Three of these run across a small school car and string its frame together; that makes 60,000 a year. Everything on them belongs to a building set with cross-shaped holes: 4.9 mm across, slots 1.9 mm wide, with two small ribs in each that close one span to 4.76 mm, or to 4.72 mm in the spacers. The exception is the four beams on each of the two front axles: their holes there are round, 4.9 mm across at the narrowest, and do not grip. The matching axle section is 4.8 mm over ribs 1.8 mm thick. Measured from the car's middle, the stack of beams and spacers ends 39.9 mm out on each side, and nothing should stick out beyond it. The worst load is on the rear one: two motor holders each push on it with 60 N, between beams that stand 0.2 mm away on both sides. Children push the pieces on and pull them off by hand, many times over, indoors.

The set fixes the section, so my choices are the material, the ends and the corners. I use acetal: it slides through tight holes, springs back and stands repeated fitting. The section has about 14 mm², so 60 N gives some 4 MPa of shear, which is little for it.

The length is 79.8 mm, which ends flush with the stack. Both ends taper to 3.6 mm over the last 0.6 mm, so that a child finds the hole and the ribs inside it are not shaved. The inner corners of the cross have a 0.3 mm radius against cracking.

It is injection moulded, parted through one pair of ribs and gated on an end, where the mark cannot rub in a hole.

The model, in build123d:

```python
"""Tie axle."""

from build123d import *

STUD = 8
AXLE_D = 4.8
AXLE_RIB = 1.8
TIE_L = 10 * STUD - 0.2


def cross(more=0.0):
    """Section of the 4.8 mm cross axle."""
    with BuildSketch() as section:
        Rectangle(2 * AXLE_D, AXLE_RIB + more)
        Rectangle(AXLE_RIB + more, 2 * AXLE_D)
        fillet(section.vertices().sort_by_distance((0, 0, 0))[:4], 0.3)
        Circle((AXLE_D + more) / 2, mode=Mode.INTERSECT)
    return section.sketch


start = -TIE_L / 2
end = TIE_L / 2

with BuildPart() as rod:
    with Locations(((start + end) / 2, 0, 0)):
        Cylinder(AXLE_D / 2 + 0.1, end - start, rotation=(0, 90, 0))
    chamfer(rod.edges().filter_by(GeomType.CIRCLE), 0.7)
    with BuildSketch(Plane.YZ.offset(start)):
        add(cross())
    extrude(amount=end - start, mode=Mode.INTERSECT)

result = rod.part
```
